This is the removable rain cover over a drone's electronics hub. Take the centre of the hub's top plate, on its upper face, as datum. The plate is a hexagon with flats 154 mm from the centre and six bosses, 80 mm wide, reaching 167 mm. A soft gasket near its edge is 5.5 mm high and wants about a quarter's squeeze. Electronics and leads rise 28 mm in the middle. Six arms leave through the bosses, about 48.5 mm square there, their axes 28 mm down. Two M3 posts end 156 mm out at 90° and 270°, 17 mm down. At 210° an antenna jack 9.6 mm across passes out, 22 mm down and 18 mm to the left looking outward. A mast at 30° starts 173 mm out; the antenna on it is 62 mm across, reaches in to 150 mm and has its underside 93 mm up. It sees rain and sun, and 300 are made a year.

At 300 a year a large injection mould doesn't pay, so the cover is vacuum-formed from 3 mm ABS sheet over a raised tool and ends up about 2 mm thick. Bare ABS turns brittle in the sun, so the sheet must have a co-extruded layer of ASA, which goes on the outside. Forming asks for draft and round edges: the skirt leans 3°, and the rims of deck and crown have radii of 4 and 3 mm.

The skirt follows the hexagon and its bosses, with flats 160 mm out, so it clears the plate and the mast. It reaches 52 mm below the datum and covers the hub's sides. The deck's underside lies 4 mm above the plate, which squeezes the gasket from 5.5 to 4 mm. The crown's inside is 39 mm up, 11 above the leads.

A router then cuts what forming can't: six arm windows 52 mm wide, with a little under 2 mm round each arm, and a 13 mm notch for the jack. All are open at the bottom, so the cover lifts straight off its arms. The mast's antenna overhangs the skirt by 10 mm, so the cover is raised 80 mm, moved 40 mm away from the mast and only then lifted clear. Two 3.4 mm holes take the screws. The upper corners of the windows and the notch have a radius of 3 mm, which a 6 mm cutter can follow and which still clears the arms and the jack. Square corners are beyond a router, and ABS starts to crack at them.

The part in FreeCAD (millimetres):

```python
"""Canopy."""

import FreeCAD as App
import Part
from FreeCAD import Vector
from math import cos, hypot, pi, radians, sin, tan

SIDES = (1, -1)
CLEAR = {3: 3.4, 4: 4.5, 5: 5.5}
ARMS = range(6)
ARM_ANGLES = [60 * k for k in ARMS]
HUB_WALL, BOSS_R, BOSS_HALF, BOSS_ROUND, HUB_COVE = 160, 173, 46, 10, 3
AERIAL_ANGLE = 210
JACK_SIDE = 18
CANOPY_WALL, SKIRT_Z, DECK_Z, CROWN_Z, SKIRT_DRAFT, DECK_ROUND, CROWN_ROUND = 2, 610, 668, 703, 3, 4, 3
CROWN_TOP = [(0, 120), (98, 76), (104, -15), (74, -108), (0, -123)]  # nose, front corner, flank, rear corner, tail
CROWN_FOOT = [(0, 150), (115, 98), (130, -15), (87, -135), (0, -151)]
CHEEK_PEAK, CHEEK_FOOT = (92, 70, 702), [(68, 130), (123, 83), (149, -15), (84, -127), (50, -40)]
WINDOW_W, WINDOW_TOP, NOTCH_W, NOTCH_TOP, WINDOW_CORNER = 52, 660, 13, 647, 3  # the corners take a 6 mm router cutter
CANOPY_SCREW_Z = 645
CANOPY_SCREW_ANGLES = (90, 270)


def polar(r, angle, side=0):
    """A place r out along a direction, and side to the left of it."""
    a = radians(angle)
    return r * cos(a) - side * sin(a), r * sin(a) + side * cos(a)


def outline(points, z=0):
    """A level closed wire through (x, y, r) corners, each rounded by its r."""
    places = [Vector(x, y, z) for x, y, r in points]
    arcs = []
    for i, corner in enumerate(places):
        r = points[i][2]
        back = (places[i - 1] - corner).normalize()
        ahead = (places[(i + 1) % len(places)] - corner).normalize()
        half = back.getAngle(ahead) / 2
        start = corner + back * (r / tan(half))
        end = corner + ahead * (r / tan(half))
        middle = corner + (back + ahead).normalize() * (r / sin(half) - r)
        arcs.append((start, middle, end))
    edges = []
    for i, (start, middle, end) in enumerate(arcs):
        edges.append(Part.Arc(start, middle, end).toShape())
        edges.append(Part.LineSegment(end, arcs[(i + 1) % len(arcs)][0]).toShape())
    return Part.Wire(edges)


def hub_outline(inset, z=0):
    """The hub in plan: a hexagon with a round-cornered boss at each arm."""
    half, front = BOSS_HALF - inset, BOSS_R - inset
    back = (HUB_WALL - inset - half * sin(pi / 6)) / cos(pi / 6)
    corners = [(back, -half, HUB_COVE + inset), (front, -half, BOSS_ROUND - inset), (front, half, BOSS_ROUND - inset), (back, half, HUB_COVE + inset)]
    return outline([(*polar(x, a, y), r) for a in ARM_ANGLES for x, y, r in corners], z)


def crown_outline(points, z, inset):
    nose, front, flank, rear, tail = [Vector(x * (1 - inset / hypot(x, y)), y * (1 - inset / hypot(x, y)), z) for x, y in points]
    other = lambda p: Vector(-p.x, p.y, p.z)
    return Part.Wire([
        Part.Arc(other(front), nose, front).toShape(),
        Part.Arc(front, flank, rear).toShape(),
        Part.Arc(rear, tail, other(rear)).toShape(),
        Part.Arc(other(rear), other(flank), other(front)).toShape(),
    ])


def cheek_outline(side, share, wall):
    """A level section through the facet beside the crown, share of the way from its foot to its peak; with wall, through its inside."""
    z = DECK_Z + (CHEEK_PEAK[2] - DECK_Z) * share - 1.1 * wall
    nose, front, flank, rear, inner = [Vector(side * (x + (CHEEK_PEAK[0] - x) * share - wall / 4), y + (CHEEK_PEAK[1] - y) * share - wall / 4, z) for x, y in CHEEK_FOOT]
    return Part.Wire([
        Part.Arc(front, flank, rear).toShape(),
        Part.LineSegment(rear, inner).toShape(),
        Part.LineSegment(inner, nose).toShape(),
        Part.LineSegment(nose, front).toShape(),
    ])


def round_top(shape, z, radius):
    """The shape with the edges of its top face, at height z, rounded."""
    return shape.makeFillet(radius, [e for e in shape.Edges if abs(e.CenterOfMass.z - z) < 0.01])


def canopy_body(wall=0, foot=0):
    """The canopy as a solid, its origin on the skirt's lower edge; with wall, the room inside, run on by foot."""
    lean = tan(radians(SKIRT_DRAFT))
    skirt = Part.makeLoft([hub_outline(wall - foot * lean, SKIRT_Z - foot), hub_outline(wall + (DECK_Z - wall - SKIRT_Z) * lean, DECK_Z - wall)], True, True)
    body = round_top(skirt, DECK_Z - wall, DECK_ROUND - wall)
    crown = Part.makeLoft([crown_outline(CROWN_FOOT, DECK_Z - wall, 0.45 * wall), crown_outline(CROWN_TOP, CROWN_Z - wall, 0.45 * wall)], True, True)
    body = body.fuse(round_top(crown, CROWN_Z - wall, CROWN_ROUND - wall))
    for side in SIDES:
        body = body.fuse(Part.makeLoft([cheek_outline(side, share, wall) for share in (0, 0.9)], True, True))
    return body.removeSplitter().translated(Vector(0, 0, -SKIRT_Z))


CANOPY_SCREW_R = HUB_WALL - (CANOPY_SCREW_Z - 3 - SKIRT_Z) * tan(radians(SKIRT_DRAFT))
CANOPY_WINDOWS = [*[(a, BOSS_R - 3, 0, WINDOW_W, WINDOW_TOP - SKIRT_Z) for a in ARM_ANGLES],  # direction, distance, to the side, width, height
                  (AERIAL_ANGLE, HUB_WALL - 2, JACK_SIDE, NOTCH_W, NOTCH_TOP - SKIRT_Z)]

canopy = canopy_body().cut(canopy_body(CANOPY_WALL, 1))
for angle, r, side, width, height in CANOPY_WINDOWS:
    window = Part.makeBox(12, width, 2 * height, Vector(r - 6, side - width / 2, -height))
    window = window.makeFillet(WINDOW_CORNER, [e for e in window.Edges if e.BoundBox.XLength > 6])
    canopy = canopy.cut(window.rotated(Vector(0, 0, 0), Vector(0, 0, 1), angle))
for a in CANOPY_SCREW_ANGLES:
    at = Vector(*polar(CANOPY_SCREW_R, a), CANOPY_SCREW_Z - SKIRT_Z)
    canopy = canopy.cut(Part.makeCylinder(CLEAR[3] / 2, 2 * CANOPY_WALL, at, Vector(*polar(-1, a), 0)))

result = canopy
Part.show(result)
```
